A press cylinder stands in an 81 mm hole in a thick plate. A nut below the plate takes the pressing force. We need a threaded ring above the plate that keeps the cylinder, about 11 kg, from dropping and clamps it so that it cannot rattle or work loose.

Take the plate's upper face as zero. The barrel is 80 mm across and has an M80 x 2 thread that ends at 18 mm. Two stiffening webs stand on the plate, 112 mm apart and 100 mm high, with weld seams along their feet. The frame's head plates close the other two sides, 132 mm apart and higher still. So the ring can be reached only from straight above, with a tool that slides down over the barrel.

It goes onto the barrel before the cylinder is lowered into place, and is tightened afterwards. The workshop is damp. Yearly need: 1,500.

Access decides this ring. Webs and head plates surround it, so a hook spanner cannot swing from the side. It has two holes in its top face instead, 5 mm across and 6 mm deep, for a tubular pin spanner lowered over the barrel. They lie on a radius of 44.25 mm, the middle of the 8.5 mm wall.

The outside is 97 mm. This leaves 7.5 mm to each web, which keeps the ring off the weld seams, and still gives a seat about 7 mm wide around the 81 mm hole.

The ring carries only the cylinder's weight, about 110 N, and its own clamping force. A height of 16 mm gives eight turns of the M80 x 2 thread and ends 2 mm before the barrel's thread does.

It is turned from C45 hollow bar, so little has to be bored out. The outer edges are chamfered 1 mm. Blackening gives some protection without filling the thread.

CAD program (build123d, mm):

```python
"""Lock ring."""

from build123d import *

BARREL_D = 80
NUT_D = 97
LOCK_H = 16
LOCK_PIN_R = 44.25
LOCK_SPANNER = (5, 6)
DOWN = (0, 0, -1)
ON_FLOOR = (Align.CENTER, Align.CENTER, Align.MIN)
CUT = Mode.SUBTRACT


def rod(d, z0, z1, mode=Mode.ADD):
    with Locations((0, 0, z0)):
        Cylinder(d / 2, z1 - z0, align=ON_FLOOR, mode=mode)


def drill(at, along, d, depth, thread=None):
    with Locations(Plane(at, z_dir=along)):
        Cylinder(d / 2, depth, align=ON_FLOOR, mode=CUT)
        if thread:
            Cylinder(thread[0] / 2, thread[2], align=ON_FLOOR, mode=CUT)


def rims(builder, *places):
    """The round edges with the given (diameter, height)."""
    return [e for e in builder.edges().filter_by(GeomType.CIRCLE)
            if any(abs(2 * e.radius - d) + abs(e.arc_center.Z - z) < 0.01 for d, z in places)]


def ring(outside, bore, height):
    with BuildPart() as p:
        rod(outside, 0, height)
        Hole(bore / 2)
    return p.part


def ring_nut(height):
    with BuildPart() as p:
        add(ring(NUT_D, BARREL_D, height))  # M80 x 2
        chamfer(rims(p, (NUT_D, 0), (NUT_D, height)), 1)
    return p.part


with BuildPart() as p:
    add(ring_nut(LOCK_H))
    for y in (-LOCK_PIN_R, LOCK_PIN_R):  # for a tubular pin spanner that passes over the barrel
        drill((0, y, LOCK_H), DOWN, *LOCK_SPANNER)

result = p.part
```
